- A bracket that joins two 3 mm plastic plates at right angles in a robot kit, where one screw position is off the grid or must be adjustable.
- Datum: the line where the two joined faces meet.
- Use 1, four a robot: M3 screw 13 mm down an upright plate, and M3 screw 10.9 mm out under the deck. Carries 8 N up from a wheel on a bump.
- Use 2, two a robot: M3 screw 13 mm out, which holds a sensor. On the upright plate the M3 screw must be free to sit anywhere from 9 to 13 mm up.
- In use 2 a wall may push with 10 N toward the upright plate, 1.5 mm below the datum, while that plate's lower edge is up to 9 mm above it.
- Brackets may stand side by side at 9 mm pitch.
- Handled by children; 3,000 a year.

Both uses have one screw at 13 mm and another somewhere between 9 and 13, so one leg gets a round 3.2 mm hole and the other a slot with 4 mm of travel. That covers the 10.9 mm position too.

I stamp it from 1.5 mm aluminium 5052-H32, which bends to a 1.5 mm inside radius, and tumble it because children handle it. At 3,000 a year a progressive die doesn't pay its way: it would save perhaps 10 s of handling a piece, or 8 hours a year. So one simple die blanks and pierces the flat piece, and a second bends it. The legs are 9 mm wide, the most that the pitch allows, with round ends 17.5 mm from the corner. That leaves 2.9 mm of metal beside and beyond the slot.

The wheel load bends the corner with 8 × 10.9 = 87 N mm, or 26 MPa. The wall is worse: 10 × 10.5 = 105 N mm on the slotted section, 5.8 × 1.5² / 6 = 2.2 mm³, gives 48 MPa. The alloy yields at about 190.

CAD program (FreeCAD, mm):

```python
"""Slotted angle."""

import math

import FreeCAD as App
import Part
from FreeCAD import Vector

HOLE = 3.2  # for M3 screws
ANGLE_T, ANGLE_W, ANGLE_R = 1.5, 9, 1.5
ANGLE_HOLE = 13  # from the outer face of the other leg
ANGLE_SLOT = 4  # the screw's travel, from ANGLE_HOLE toward the corner
slot = ANGLE_SLOT

start = ANGLE_R + ANGLE_T
half = ANGLE_W / 2


def bend_arc(radius):
    """A quarter circle of the bend, from the flat leg to the upright one."""
    mid = start - radius * math.sqrt(0.5)
    return Part.Arc(
        Vector(start, -half, start - radius),
        Vector(mid, -half, mid),
        Vector(start - radius, -half, start),
    ).toShape()


bend = Part.Wire([
    bend_arc(start),
    Part.makeLine(Vector(0, -half, start), Vector(ANGLE_T, -half, start)),
    bend_arc(ANGLE_R),
    Part.makeLine(Vector(start, -half, ANGLE_T), Vector(start, -half, 0)),
])
corner = Part.Face(bend).extrude(Vector(0, ANGLE_W, 0))

legs = []
for upright, travel in ((False, 0), (True, slot)):
    outline = Part.Wire([
        Part.makeLine(Vector(start, -half, 0), Vector(ANGLE_HOLE, -half, 0)),
        Part.Arc(
            Vector(ANGLE_HOLE, -half, 0),
            Vector(ANGLE_HOLE + half, 0, 0),
            Vector(ANGLE_HOLE, half, 0),
        ).toShape(),
        Part.makeLine(Vector(ANGLE_HOLE, half, 0), Vector(start, half, 0)),
        Part.makeLine(Vector(start, half, 0), Vector(start, -half, 0)),
    ])
    leg = Part.Face(outline).extrude(Vector(0, 0, ANGLE_T))

    if travel:
        r = HOLE / 2
        x0, x1 = ANGLE_HOLE - travel, ANGLE_HOLE
        opening = Part.Wire([
            Part.makeLine(Vector(x0, -r, 0), Vector(x1, -r, 0)),
            Part.Arc(Vector(x1, -r, 0), Vector(x1 + r, 0, 0), Vector(x1, r, 0)).toShape(),
            Part.makeLine(Vector(x1, r, 0), Vector(x0, r, 0)),
            Part.Arc(Vector(x0, r, 0), Vector(x0 - r, 0, 0), Vector(x0, -r, 0)).toShape(),
        ])
        leg = leg.cut(Part.Face(opening).extrude(Vector(0, 0, ANGLE_T)))
    else:
        leg = leg.cut(Part.makeCylinder(HOLE / 2, ANGLE_T, Vector(ANGLE_HOLE, 0, 0)))

    if upright:
        # half a turn about the diagonal swaps x and z
        leg = leg.rotated(Vector(0, 0, 0), Vector(1, 0, 1), 180)
    legs.append(leg)

result = corner.multiFuse(legs).removeSplitter()
Part.show(result)
```
